Under the open vanes of a slurry pump lies a replaceable floor, 60 a year. From the shaft's axis in plan, the volute's foot is the outline drawn taut round circles at (4, 0) of radius 142 mm, (-166, 0) of 61, (-75, 0) of 152 and (-6, 0) of 152. Ten M8 screws pass through its lugs, which widen from 12 mm radius at the screw to 20 mm radius 40 mm nearer the axis, at (-208, -94), (-90, -162), (47, -154), (99, -125), (152, -39), (146, 57), (76, 135), (-28, 150), (-135, 99) and (-246, 25). The floor rests on a steel deck with a 110 mm opening, and the volute clamps it through a gasket. The vanes turn 8 mm above the deck at 2,200 r/min and need a 100 mm inlet. Silt and stones up to 24 mm pass at 2.5 bar.

Grit between vanes and floor wears this face first, so it is a separate plate of 450 HB wear steel. It is flat, and the laser cuts outline, inlet and holes in one go; nothing in it needs a thread, which would be hard to cut in this steel.

At 6.35 mm thick it leaves 8 - 6.35 = 1.65 mm under the vanes. That keeps leakage back over the vanes small without letting them touch.

The outline is that of the volute's foot with its lugs, so the gasket is backed everywhere and the ten screws clamp the plate with the volute. Their holes are 9 mm. The 100 mm inlet stands 5 mm inside the deck's opening all round, so the hard plate forms the narrowest edge and shields the top of the softer deck. The slurry rises through the deck's opening first, so the rim of that opening stays bare and wears too: look at it whenever the plate is changed.

The model, in CadQuery:

```python
"""Wear plate."""

from math import asin, atan2, cos, degrees, radians, sin
import cadquery as cq


def polar(radius, angle):
    return cq.Vector(radius * cos(radians(angle)), radius * sin(radians(angle)))


def bearing_of(step):
    return degrees(atan2(step.y, step.x))


T6 = 6.35
CLEARANCE = {3: 3.4, 4: 4.5, 5: 5.5, 6: 6.6, 8: 9, 10: 11, 12: 13.5, 14: 15.5, 20: 22}
OUTLET = cq.Vector(-166, 0)
INLET_D = 100
VOLUTE_WALL = 11
SPIRAL = [(cq.Vector(4, 0), 131), (OUTLET, 50), (cq.Vector(-75, 0), 141), (cq.Vector(-6, 0), 141)]
VOLUTE_LUGS = [cq.Vector(*spot) for spot in ((-208, -94), (-90, -162), (47, -154), (99, -125), (152, -39), (146, 57), (76, 135), (-28, 150), (-135, 99), (-246, 25))]  # the ten screws, from the shaft's axis
VOLUTE_LUG_R = 12


def taut(circles):
    """A closed outline of lines and arcs drawn taut, anticlockwise, round circles (centre, radius)."""
    spans = []
    for (a, ra), (b, rb) in zip(circles, circles[1:] + circles[:1]):
        step = b - a
        heading = bearing_of(step) + degrees(asin(max(-1, min(1, round((ra - rb) / step.Length, 10)))))
        spans.append((a + polar(ra, heading - 90), b + polar(rb, heading - 90)))
    first = spans[0][0]
    profile = cq.Workplane("XY").moveTo(first.x, first.y)
    for (start, end), (following, _) in zip(spans, spans[1:] + spans[:1]):
        if (end - start).Length > 0.001:
            profile = profile.lineTo(end.x, end.y)
        profile = profile.tangentArcPoint((following.x, following.y), relative=False)
    return profile.close()


def grown(circles, by):
    return [(centre, radius + by) for centre, radius in circles]


LUGS = [[(lug, VOLUTE_LUG_R), (lug - lug.normalized() * 40, 20)] for lug in VOLUTE_LUGS]
thickness = T6

piece = taut(grown(SPIRAL, VOLUTE_WALL)).extrude(thickness)
for lug in LUGS:
    piece = piece.union(taut(lug).extrude(thickness))

opening = cq.Workplane("XY").circle(INLET_D / 2).extrude(thickness)
screws = (
    cq.Workplane("XY")
    .pushPoints([(lug.x, lug.y) for lug in VOLUTE_LUGS])
    .circle(CLEARANCE[8] / 2)
    .extrude(thickness)
)

result = piece.cut(opening).cut(screws)
```
